- Holds one adjustable side guide on the jaw of a sack gripper. A fitter sets it to the sack's width with a hex key.
- The guide is a 14 mm round rod that runs level through the jaw's bar and has a milled flat on top. Its far leg is bent down, so it must not turn.
- The bar is stainless box tube, 50 high with 3 mm walls. The clamp sits on its outer side, where the rod comes out through a 14.4 mm hole, 3 mm below mid-height. In the inner wall this hole is a slot, 8 mm longer downward to let the rod's bend in, so the rod has no support from below there.
- In an emergency stop the sack pushes with 164 N along the rod, up to 123 mm below it.
- The rod must have no rattle. Cement dust.
- Number needed: 72 a year.

A small 304 plate, welded to the bar, is enough. At 12 mm thick it joins the 3 mm wall to make a 15 mm seat for the rod. The stop brings up to 164 N x 0.123 m = 20 N m. This tips the rod over the seat's inner edge, and the upper of the clamp's two screws, 9 mm from there, must hold it down with about 2.2 kN. An M6 screw of class 8.8 bears over 11 kN.

Two M6 screws meet the rod at right angles. The upper one bears on the flat, so the rod can neither slide nor turn. The one from the side pushes the rod against the opposite wall of its 14.4 mm hole and takes out the play.

The plate is 42 high and 32 wide, which leaves about 14 and 9 mm of thread round the rod. Its corners are cut off. The laser cuts outline and bore, and both threads are tapped before welding: the side hole lies only 6 mm off the bar, where no tap holder would fit.

The part in CadQuery (millimetres):

```python
"""Guide clamp. Its back lies on the bar's outer side at z = 0, the rod runs along z through the origin, and y points up."""

import cadquery as cq

GUIDE_D = 14
GUIDE_PLAY = 0.4
CLAMP_T, CLAMP_W, CLAMP_H, CLAMP_END = 12, 32, 42, 16


def guide_clamp_blank():
    side = [(CLAMP_END / 2, -CLAMP_H / 2), (CLAMP_W / 2, -CLAMP_END / 2), (CLAMP_W / 2, CLAMP_END / 2), (CLAMP_END / 2, CLAMP_H / 2)]
    return (
        cq.Workplane("XY")
        .polyline(side + [(-x, y) for x, y in side[::-1]])
        .close()
        .extrude(CLAMP_T)
        .edges("|Z").edges(">Y or <Y").fillet(2)
        .edges("|Z").edges(">X or <X").fillet(4)
        .cut(cq.Workplane("XY").circle((GUIDE_D + GUIDE_PLAY) / 2).extrude(CLAMP_T))
    )


def pocket(plane, d, depth):
    return cq.Workplane(plane, origin=(0, 0, CLAMP_T / 2)).circle(d / 2).extrude(depth)


clamp = (
    guide_clamp_blank()
    .cut(pocket("XZ", 6, -CLAMP_H / 2))
    .cut(pocket("YZ", 6, CLAMP_W / 2))
)

result = clamp
```
